This shell closes a round floor robot, radius 165, from above. Datum: floor under the centre; x left, y rear, z up; spots as x/y, mm.
- Chassis: 2.9 screws, posts ending at z 40: ±48/−113, ±28/−48, ±92/21, ±64/140. Rear rim: radius 162.2, top z 30. Bin-well walls: top z 58, open in front between x ±62.5 and behind between x ±50.
- Lid on z 81: magnets 4x2 at ±100/−88, ±46/118; pegs Ø3.5 at ±120/−20.
- Front bumper: ledge, inner radius 150.5, rests on z 75.5, moves back 4; two pads hang down past the flange's edge, 56° either side of the nose.
- Bin: 146 wide, 152 with handle and latches, y 16–70, lifts out; handle 7 wide ahead.
- Inlet plate: 65 wide, top z 70.2; its tab: 12x2, front y 11.2, top z 72.5.
- Fan duct: 93 wide, front y 72.2, top z 73.
- Roller head: stops at ±23/−9, z 69.8.
- Key board 74x22: 0/−73, z 75. Speaker Ø28: 118/62.
- Mop spindles Ø6 rise at ±63/95.
- Rear openings (x/z): exhaust 0/53, contacts ±21/37, beacon 0/36, filler Ø10 −82.5/68. Left port 12x21: y 58, z 43.
- 30,000 yearly.

One part has to be deck, rear wall and bin well, with openings on three sides. At 30,000 a year that is an injection moulding in PC-ABS, with slides for the rear openings and the left port.

The deck is 3 mm thick, with 1.6 mm ribs 4 deep between the screw posts. The posts reach down to z 40, and their screws sit in wells under the lid.

Ahead, the deck steps in to radius 146 above a 2 mm flange. The bumper's ledge lies on that flange and has 4.5 mm to the step, for its 4 mm of travel.

The well's walls hang down to z 58.3, just over the chassis's walls, and shut dust and fingers off from the works at the sides and the rear. In front, on each side of the inlet plate, no chassis wall stands under them from x 32.5 to 62.5, and with the bin out a finger would reach the roller's motor and leads through a gap 30 mm wide. So the front wall hangs down to z 36 there, from x 35 to 61 on both sides. That clears the roller head, which rises to z 33.6 there, and leaves at most 11 mm to its hood: too little for a finger, though some dust will pass. A lower shelf takes the handle, and a scoop lets a finger under it. Two hollow posts stop the roller head.

Where the mould's parting steps, at the wall ends and well notches, the faces lean 4 degrees so that steel does not rub on steel.

The part in CadQuery (millimetres):

```python
"""Top shell."""

import math
import cadquery as cq

DRAFT = 1
FINE = 0.75
NOTCH = 4
WALL, THICK, SKIN, RIB = 2, 2.5, 3, 1.6  # small housings; large ones; top shell; ribs
CORNER = WALL / 2
ROUND = 3
SIDES = (1, -1)  # left, right
PILOT, CLEAR, BOSS = 2.3, 3.3, 6  # for thread-forming screws 2.9
GLUE = 0.1
PLAY = 0.2
RADIUS = 165
EAR, EAR_SLANT = (164, 5), 35  # where the rear wall ends, and the slant of the step there
DECK, SKIRT_Z = 81, 23
STEP_R, FLANGE_R, FLANGE_Z = 146, 154.5, 73.5  # the flange that carries the bumper
LID_NOTCH = (30, 153, 72.5)  # under the lid's rear edge, for a finger: width, back, floor
KEY_Y = -73
KEY_BOARD = (74, 22)
KEY_BOARD_Z = 75
KEY_SCREW_X = 32
RIM = 30
CHASSIS_REAR_R = 162.2
SHELL_POST_Z = 40
LID_MAGNET = (4, 2)
PAD_SLANT = 45
ROLLER_Y = -15
ROLLER_R = 20
CHIMNEY_TOP = 40.3
HEAD_PIVOT = -63
HEAD_STOP = (23, -9)
FLOAT = (-2.6, 7.2)
THROAT = (50, 15)
MOP_AT = (63, 95)
SPINDLE_D = 6
BIN_FRONT = 16
BIN_REAR = 68
BIN_TOP = 80.5
WELL_X, WELL_TOP = 77.5, 58
APRON = (35, 61, 36)  # where the well's front wall hangs lower, beside the inlet plate: its two edges, its foot
HANDLE_BAR = (7, 3)
SCOOP = (30, -10, 72.5)
GASKET_T = 3
GASKET_SQUEEZE = 0.8
FILTER = (84, 36)
DUCT_Y = (BIN_REAR + WALL + GASKET_T - GASKET_SQUEEZE, 81.5)
OUTLET_AT = (17, 151.5, 53)
GRILLE = (2.2, 16)
GRILLE_PITCH = 4.5
GRILLE_SLOTS = 15
PORT = (14, 23)
PORT_AT = (58, 43)
INLET_GASKET_T = 4
INLET_SQUEEZE = 1.2
INLET_PLATE_Y = BIN_FRONT - INLET_GASKET_T + INLET_SQUEEZE - WALL  # its front
TOP_TAB = 12
FILLER_AT = (-82.5, 68)
VALVE_RIM = 10
CONTACT_ANGLE, CONTACT_R, CONTACT_Z, CONTACT = 7.5, 154, 33, (16, 8.5, 0.5)
DOCK_WINDOW = (16, 7)
DOCK_Z = 36
SPEAKER_AT, SPEAKER_D = (118, 62), 28


def polar(r, degrees, about=(0, 0)):
    return about[0] + r * math.cos(math.radians(degrees)), about[1] + r * math.sin(math.radians(degrees))


def both(*spots):
    """Each spot on the left and on the right."""
    return [(s * x, y) for s in SIDES for x, y in spots]


def bearing_to(a, b):
    return math.degrees(math.atan2(b[1] - a[1], b[0] - a[0]))


FRONT_POST = (48, -113)
SHELL_SCREWS = both(FRONT_POST, (28, -48), (92, 21), (64, 140))
MAGNETS = both((100, -88), (46, 118))
LID_PEGS = both((120, -20))


def rect(x0, y0, x1, y1, r=0):
    sketch = cq.Sketch().push([((x0 + x1) / 2, (y0 + y1) / 2)]).rect(abs(x1 - x0), abs(y1 - y0)).reset()
    return sketch.vertices().fillet(r).reset() if r else sketch


def panel(size, at=(0, 0), r=0, grow=0):
    w, h = size[0] / 2 + grow, size[1] / 2 + grow
    return rect(at[0] - w, at[1] - h, at[0] + w, at[1] + h, r)


def prism(sketches, z0, z1, draft=DRAFT):
    """The sketch, or each of a list, at z0, drawn to z1 and narrowing on the way."""
    sketches = sketches if isinstance(sketches, list) else [sketches]
    solid = cq.Workplane("XY").placeSketch(*sketches).extrude(abs(z1 - z0), taper=draft)
    if z1 < z0:
        solid = solid.mirror("XY")
    return solid.translate((0, 0, z0))


def rooted(solid, z, r):
    """A wall or boss that stands on a floor at z, with a radius round its root."""
    room = solid.val().BoundingBox()
    floor = (
        cq.Workplane("XY", origin=(room.center.x, room.center.y, z))
        .rect(room.xlen + 4 * r, room.ylen + 4 * r)
        .extrude(math.copysign(1, z - room.center.z))
    )
    root = cq.selectors.BoxSelector(
        (room.xmin - r, room.ymin - r, z - 0.01), (room.xmax + r, room.ymax + r, z + 0.01)
    )
    return floor.union(solid).edges(root).fillet(r).cut(floor)


def lean(height, draft=DRAFT):
    return abs(height) * math.tan(math.radians(draft))


def cones(spots, d, z0, z1, draft=0):
    """Diameter d at z0, narrowing toward z1."""
    h, base, way = abs(z1 - z0), cq.Vector(0, 0, z0), cq.Vector(0, 0, z1 - z0)
    if draft:
        pin = cq.Solid.makeCone(d / 2, d / 2 - lean(h, draft), h, base, way)
    else:
        pin = cq.Solid.makeCylinder(d / 2, h, base, way)
    return cq.Workplane("XY").pushPoints(spots).eachpoint(lambda loc: pin.moved(loc), combine=True)


def bosses(spots, d, z0, z1, draft=FINE):
    """Round bosses that rise from z0 and are d across at z1."""
    return cones(spots, d, z1, z0, -draft)


def ribs(lines, z0, z1):
    """Ribs between pairs of spots, the same on the left and on the right."""
    sketches = []
    for s in SIDES:
        for line in lines:
            a, b = [(s * x, y) for x, y in line]
            middle = cq.Location(
                cq.Vector((a[0] + b[0]) / 2, (a[1] + b[1]) / 2, 0), cq.Vector(0, 0, 1), bearing_to(a, b)
            )
            sketches.append(cq.Sketch().push([middle]).rect(math.dist(a, b), RIB).reset())
    return prism(sketches, z0, z1, FINE)


def ear_line(s, x, ahead=0):
    """A point on the slanted step between the rear wall and the bumper."""
    return s * x, EAR[1] - ahead - (EAR[0] - x) * math.tan(math.radians(EAR_SLANT))


def behind_step(ahead=0):
    """All that lies behind the step, from the flange up to the deck."""
    far = RADIUS + 15
    return (
        cq.Workplane("XY", origin=(0, 0, FLANGE_Z))
        .polyline([
            ear_line(-1, far, ahead), ear_line(-1, 130, ahead), ear_line(1, 130, ahead), ear_line(1, far, ahead),
            (far, far), (-far, far),
        ])
        .close()
        .extrude(DECK - FLANGE_Z)
    )


def step_at(r, ahead=0):
    """Where the slanted step meets a circle round the middle."""
    slope, y0 = math.tan(math.radians(EAR_SLANT)), ear_line(1, 0, ahead)[1]
    x = (math.sqrt(r**2 * (1 + slope**2) - y0**2) - slope * y0) / (1 + slope**2)
    return ear_line(1, x, ahead)


def stepped_plan(rear, front, inset=0):
    """The plan of lid and top shell: a large rear half, a smaller front half."""
    rear, front, ahead = rear - inset, front - inset, -inset / math.cos(math.radians(EAR_SLANT))
    (x0, y0), (x1, y1) = step_at(rear, ahead), step_at(front, ahead)
    wire = (
        cq.Workplane("XY")
        .moveTo(x0, y0)
        .threePointArc((0, rear), (-x0, y0))
        .lineTo(-x1, y1)
        .threePointArc((0, -front), (x1, y1))
        .close()
        .val()
    )
    return cq.Sketch().face(wire)


def rearward(y):
    """A workplane seen from behind: -x across, z up."""
    return cq.Workplane(cq.Plane(origin=(0, y, 0), xDir=(-1, 0, 0), normal=(0, 1, 0)))


def rear_openings(depth=RADIUS + 1):
    """Exhaust grille, contact notches, the dock receiver's window and the way to the filler, cut from behind."""
    grille = [panel(GRILLE, (GRILLE_PITCH * (k - GRILLE_SLOTS // 2), OUTLET_AT[2])) for k in range(GRILLE_SLOTS)]
    contacts = [polar(CONTACT_R + 9, 90 - s * CONTACT_ANGLE)[0] for s in SIDES]
    notches = [rect(x - 9.2, SKIRT_Z, x + 9.2, CONTACT_Z + CONTACT[1] + 0.7) for x in contacts]
    window = panel(DOCK_WINDOW, (0, DOCK_Z), 2)
    filler = rearward(131).moveTo(-FILLER_AT[0], FILLER_AT[1]).circle(VALVE_RIM / 2).extrude(depth - 131)
    return rearward(152.5).placeSketch(*grille, *notches, window).extrude(depth - 152.5).union(filler)


def port_opening(depth=RADIUS):
    return cq.Workplane("YZ", origin=(143, 0, 0)).placeSketch(panel(PORT, PORT_AT, 2, -1)).extrude(depth - 143)


DECK_RIBS = [
    [(28, -48), (92, 21)],
    [(28, -48), HEAD_STOP],
    [(28, -48), (100, -48)],
    [FRONT_POST, (100, -88)],
    [FRONT_POST, (FRONT_POST[0], -48)],
    [FRONT_POST, (0.5, -130)],
]


def make_top_shell():
    middle = [(0, 0)]
    under, recess = DECK - SKIN, KEY_BOARD_Z - WALL
    (_, stop_y), rise = HEAD_STOP, math.radians(FLOAT[1])
    stop_z = ROLLER_R + CHIMNEY_TOP / math.cos(rise) + (stop_y + 4 - ROLLER_Y - HEAD_PIVOT) * math.tan(rise)
    front, rear, bar = BIN_FRONT - 1, DUCT_Y[0] - 1, BIN_FRONT - HANDLE_BAR[0] - 1.5
    bar_floor, notch = BIN_TOP - HANDLE_BAR[1], LID_NOTCH[0] / 2
    scoop = rect(-SCOOP[0] / 2, SCOOP[1], SCOOP[0] / 2, front + 4, 3)
    inside_step = cones(middle, 2 * (STEP_R - SKIN), FLANGE_Z, under, DRAFT).faces(">Z").edges().fillet(WALL)

    # rear wall, with its slanted ends
    inside = stepped_plan(RADIUS, STEP_R - 8, SKIN).vertices(">X or <X").fillet(ROUND).reset()
    rear_wall = prism(stepped_plan(RADIUS, STEP_R - 8), SKIRT_Z, DECK).cut(
        prism(inside, SKIRT_Z, under).faces(">Z").edges().fillet(SKIN / 2)
    )
    # The cones on which the rear wall's returns end, under the deck and over the chassis's rim;
    # they lean, as the mould's parting follows them.
    for r, top in ((STEP_R + 1.5, FLANGE_Z), (CHASSIS_REAR_R + 0.1, RIM + 0.5)):
        rear_wall = rear_wall.cut(cones(middle, 2 * (r + lean(top - SKIRT_Z, NOTCH)), SKIRT_Z, top, NOTCH))
    rear_wall = rear_wall.cut(inside_step)

    # front half of the deck, and the flange under the bumper's ledge
    step = cones(middle, 2 * (STEP_R - lean(WALL)), FLANGE_Z + WALL, DECK - ROUND - 0.5, DRAFT)
    flange = (
        rooted(step, FLANGE_Z + WALL, CORNER)
        .union(cones(middle, 2 * FLANGE_R, FLANGE_Z, FLANGE_Z + WALL))
        .cut(behind_step(12))
    )
    front_deck = (
        cones(middle, 2 * STEP_R, FLANGE_Z, DECK, DRAFT)
        .faces(">Z").edges().fillet(ROUND)
        .cut(behind_step(-1.5))
        .union(flange)
        .cut(inside_step)
    )
    shell = rear_wall.union(front_deck)

    # Under the lid
    # the bin's well comes down on the chassis's, and shuts the works and the leads off at the sides and the rear
    well = prism(rect(-WELL_X - WALL, front - WALL, WELL_X + WALL, rear + WALL, 3), under, WELL_TOP + 0.3, FINE)
    well = (
        rooted(well, under, CORNER)
        # notches over the inlet plate and over the fan duct
        .cut(prism(rect(-THROAT[0] / 2 - 9, front - 5, THROAT[0] / 2 + 9, front + 3), WELL_TOP + 0.3, SCOOP[2] - WALL, NOTCH))
        .cut(prism(rect(-FILTER[0] / 2 - 7, rear - 3, FILTER[0] / 2 + 7, rear + 5), WELL_TOP + 0.3, DECK - SKIN - 2.5, NOTCH))
    )
    # for a tab of the inlet plate, which bears on the slot's front; the mouth has a lead-in
    tab, tab_at, lead = (TOP_TAB + 2 * PLAY, WALL + PLAY), (0, INLET_PLATE_Y + (WALL + PLAY) / 2), 0.5
    shell = (
        shell.union(well)
        .union(prism(rect(-WELL_X - WALL, bar - WALL, WELL_X + WALL, front + 3, 3), under, bar_floor - WALL, FINE))
        .union(prism(rect(-SCOOP[0] / 2 - WALL, SCOOP[1] - WALL, SCOOP[0] / 2 + WALL, front + 4, 3), under, SCOOP[2] - WALL, FINE))
        .cut(prism(rect(-WELL_X - 0.3, front, WELL_X + 0.3, rear, 1), DECK, WELL_TOP + 0.3, FINE))
        .cut(prism(rect(-WELL_X + 0.8, bar, WELL_X - 0.8, front + 3, 1), DECK, bar_floor, FINE))  # the handle lies here
        .cut(prism(scoop, DECK, SCOOP[2], FINE))  # and a finger gets under it here
        .cut(prism(panel(tab, tab_at), SCOOP[2] - WALL, SCOOP[2], 0))
        .cut(prism(panel(tab, tab_at, grow=lead), SCOOP[2] - WALL, SCOOP[2] - WALL + lead, 45))
    )

    # keeps fingers from the roller's motor and leads
    apron = [rect(s * APRON[0], front - WALL + 0.3, s * APRON[1], front + 0.25) for s in SIDES]
    shell = shell.union(prism(apron, WELL_TOP + 1, APRON[2], FINE))

    lid_notch = prism(
        rect(-notch - WALL, LID_NOTCH[1] - WALL, notch + WALL, RADIUS + 9, 5), under, LID_NOTCH[2] - WALL, FINE
    ).intersect(cones(middle, 2 * RADIUS - 5, under, LID_NOTCH[2] - WALL, FINE))
    shell = shell.union(lid_notch).cut(prism(rect(-notch, LID_NOTCH[1], notch, RADIUS + 9, 3), DECK, LID_NOTCH[2]))

    # for the bumper's pads
    bumper_pad = prism(rect(-14, -FLANGE_R - 1, 14, -STEP_R - 3), FLANGE_Z, FLANGE_Z + WALL, 0)
    for s in SIDES:
        shell = shell.cut(bumper_pad.rotate((0, 0, 0), (0, 0, 1), s * (PAD_SLANT + 11)))

    key_screws = both((KEY_SCREW_X, KEY_Y))
    shell = (
        shell.union(prism(panel(KEY_BOARD, (0, KEY_Y), 4, 3.5), under, recess, FINE))
        .union(bosses(key_screws, BOSS, recess, recess - 5))
        .cut(prism(panel(KEY_BOARD, (0, KEY_Y), 2, 1.5), DECK, KEY_BOARD_Z))
        .cut(prism(panel((14, 22), (0, KEY_Y), 1), KEY_BOARD_Z, recess, 0))
        .cut(cones(key_screws, PILOT, KEY_BOARD_Z, recess - 5))
        .union(ribs(DECK_RIBS, under, under - 4))
    )

    post = rooted(cones(middle, 10, SHELL_POST_Z, under, -FINE), under, CORNER)
    for x, y in SHELL_SCREWS:
        shell = shell.union(post.translate((x, y, 0)))
    shell = (
        shell.cut(cones(SHELL_SCREWS, 7.2, DECK, SHELL_POST_Z + THICK, FINE))
        .cut(cones(SHELL_SCREWS, CLEAR, SHELL_POST_Z + THICK, SHELL_POST_Z))
        .union(bosses(both(HEAD_STOP), 8, under, stop_z))  # the roller head's upper stops
        .cut(cones(both(HEAD_STOP), 4.6, DECK, stop_z + WALL, FINE))
        .union(bosses(MAGNETS, LID_MAGNET[0] + 4, under, DECK - LID_MAGNET[1] - 1.5, 0))
        .cut(cones(MAGNETS, LID_MAGNET[0] + GLUE, DECK, DECK - LID_MAGNET[1]))
        .cut(cones(MAGNETS, LID_MAGNET[0] + GLUE + 2 * 0.4, DECK, DECK - 0.4, 45))  # a lead-in chamfer at their mouth
        .cut(cones(LID_PEGS, 4, DECK, under))
        .cut(cones(both(MOP_AT), SPINDLE_D + 2, DECK, under))
    )

    sound_holes = [SPEAKER_AT, *[polar(r, 360 * k / n, SPEAKER_AT) for r, n in ((5, 6), (9.8, 12)) for k in range(n)]]
    sound_way = (
        prism(rect(SPEAKER_D / 2, -10, RADIUS, 10, 2), DECK, DECK - SKIN / 2)
        .rotate((0, 0, 0), (0, 0, 1), bearing_to((0, 0), SPEAKER_AT))
        .translate((*SPEAKER_AT, 0))
    )
    return (
        shell.union(bosses([SPEAKER_AT], SPEAKER_D + 3.4, under, under - 2.5, 0))
        .cut(cones([SPEAKER_AT], SPEAKER_D + PLAY, under - 2.5, under))
        .cut(cones([SPEAKER_AT], SPEAKER_D - 4, under, under + 1))  # room for the cone's stroke
        .cut(cones(sound_holes, 3, DECK, under))
        .cut(sound_way)  # the sound leaves under the lid's rim
        .cut(rear_openings())
        .cut(port_opening())
    )


result = make_top_shell()
```
